The base carries a 7.5 kg bench plate washer, 1,000 a year. The case on it measures 400 x 330 mm with 14 mm corners. Positions are from the middle of the case's front edge, x right, y back.

- Feet, M5 from below: x ±172, y 26/304
- Drive frame, M5 from above: x -97.5/-74.5, y 97.4/231.6. M3 screw tips poke through it at x -86, y 105 to 230 every 25, and x -67.5, y 110/122
- M3 from above: tray posts x -136/-36, y 40/225; bay wall x -180.5/22.5, y 130/160; partition x 37, y 30/145/290; circuit board x 52/172, y 55/135
- M3 from below: case (-160, 55), (50, 14), (145, 14); rear panel x -120/0/120, y 315; liquid pump x -38/10, y 295; air pump x 50/78, y 203/253; supply x 105/181, y 168/242
- Earth, M4: (112, 285)

Hoses left of the partition may leak. The board needs air.

Everything stands on one flat surface, so the base is a flat sheet, lasered and tapped, with no bends. It measures 396 x 326 mm, 2 mm inside the case all round.

Thickness follows from sag. With the full 73 N spread between feet 344 mm apart, 3 mm of aluminium sags about 0.75 mm; 2 mm would sag 2.5 mm. In 5052 it weighs 1.0 kg, against 3.0 kg in steel.

Three millimetres also give an M3 thread six turns, so the M3 screws from above need no nuts. An M5 thread would get fewer than four, so feet and drive frame get 6.4 mm holes for pressed-in nuts. Parts screwed from below have 3.4 mm clearance holes, and 4.3 mm holes clear the screw tips.

Eight slots of 56 x 4 mm let air in under the board. Four 8 mm holes on the wet side let a leak out onto the bench, where it is seen.

The part in CadQuery (millimetres):

```python
"""Base."""

import cadquery as cq

WIDTH = 400
DEPTH = 330
CORNER = 14
WALL = 3
BASE_T = 3
BASE_INSET = 2
BAY_X = -86
BAY_LEFT = -170
BAY_RIGHT = 12
FEET = [(x, y) for x in (-172, 172) for y in (26, DEPTH - 26)]
CASE_BOSSES = [(-160, 55), (50, 14), (145, 14)]
PANEL_FEET = [(x, DEPTH - WALL - 12) for x in (-120, 0, 120)]
TRAVEL = 91  # of the drive, which the heads of the frame's M5 screws stop at both ends
RAIL_PITCH = 25
RUNNER_L = 34.7
DRIVE_RAIL_L = 150
DRIVE_RAIL_Y = 167.5
DRIVE_Y = 119
STOP_X = 11.5
STOP_HEAD = 8.5
DRIVE_STOPS = [(x, y) for y in (DRIVE_Y - (RUNNER_L + STOP_HEAD) / 2, DRIVE_Y + TRAVEL + (RUNNER_L + STOP_HEAD) / 2) for x in (-STOP_X, STOP_X)]
SENSOR_X = 18.5
SENSOR_HOLES = (-6, 6)
DRIVE_SENSOR_Y = 116
LINER_LEFT = BAY_LEFT - 1
LINER_RIGHT = BAY_RIGHT + 1
LINER_FEET = [(x, y) for x in (LINER_LEFT - 9.5, LINER_RIGHT + 9.5) for y in (130, 160)]
TRAY_PILLARS = [(x, y) for x in (-50, 50) for y in (40, 225)]
PUMP_X = -14
PUMP_Y = 284
BULKHEAD_X = 27.5
BULKHEAD_FEET = [(BULKHEAD_X + 9.5, y) for y in (30, 145, 290)]
PUMP_FEET = [(x, PUMP_Y + 11) for x in (-24, 24)]
VACUUM_X = 64
VACUUM_Y = 228
VACUUM_FEET = [(x, y) for x in (-14, 14) for y in (-25, 25)]
SUPPLY_X = 143
SUPPLY_Y = 205
SUPPLY_HOLES = [(x, y) for x in (-38, 38) for y in (-37, 37)]
BOARD_X = 112
BOARD_Y = 95
BOARD_W = 130
BOARD_L = 90
BOARD_HOLES = [(x, y) for x in (-BOARD_W / 2 + 5, BOARD_W / 2 - 5) for y in (-BOARD_L / 2 + 5, BOARD_L / 2 - 5)]
BASE_EARTH = (112, 285)
DRAINS = [(-145, 296), (-175, 200), (10, 262), (10, 90)]  # a leak leaves the wet side by these


def rail_holes(length):
    count = int((length - 10) // RAIL_PITCH) + 1
    return [(k - (count - 1) / 2) * RAIL_PITCH for k in range(count)]


FRAME_TAPS = [*[(0, DRIVE_RAIL_Y + y) for y in rail_holes(DRIVE_RAIL_L)], *[(SENSOR_X, DRIVE_SENSOR_Y + y) for y in SENSOR_HOLES]]
BASE_TAPS = [*[(BAY_X + x, y) for x, y in TRAY_PILLARS], *[(BOARD_X + x, BOARD_Y + y) for x, y in BOARD_HOLES], *LINER_FEET, *BULKHEAD_FEET]
BASE_SCREWS = [*PANEL_FEET, *[(PUMP_X + x, y) for x, y in PUMP_FEET], *[(VACUUM_X + x, VACUUM_Y + y) for x, y in VACUUM_FEET]]
FRAME_SCREWS = [(BAY_X + x, y) for x, y in DRIVE_STOPS]
SUPPLY_SCREWS = [(SUPPLY_X + x, SUPPLY_Y + y) for x, y in SUPPLY_HOLES]

base = (
    cq.Workplane("XY", origin=(0, DEPTH / 2, 0))
    .box(WIDTH - 2 * BASE_INSET, DEPTH - 2 * BASE_INSET, BASE_T, centered=(True, True, False))
    .edges("|Z")
    .fillet(CORNER - BASE_INSET)
)

# Clinch nuts, threads, screws, the earth stud and the tips of the rail's screws, drains
for d, places in ((6.4, FEET + FRAME_SCREWS), (3, BASE_TAPS), (3.4, CASE_BOSSES + BASE_SCREWS + SUPPLY_SCREWS), (4.3, [BASE_EARTH] + [(BAY_X + x, y) for x, y in FRAME_TAPS]), (8, DRAINS)):
    base = base.faces(">Z").workplane(origin=(0, 0, 0)).pushPoints(places).hole(d)

# air comes in under the board
base = (
    base.faces(">Z")
    .workplane(origin=(BOARD_X, BOARD_Y, 0))
    .rarray(12, 1, 8, 1)
    .slot2D(56, 4, 90)
    .cutThruAll()
)

result = base
```
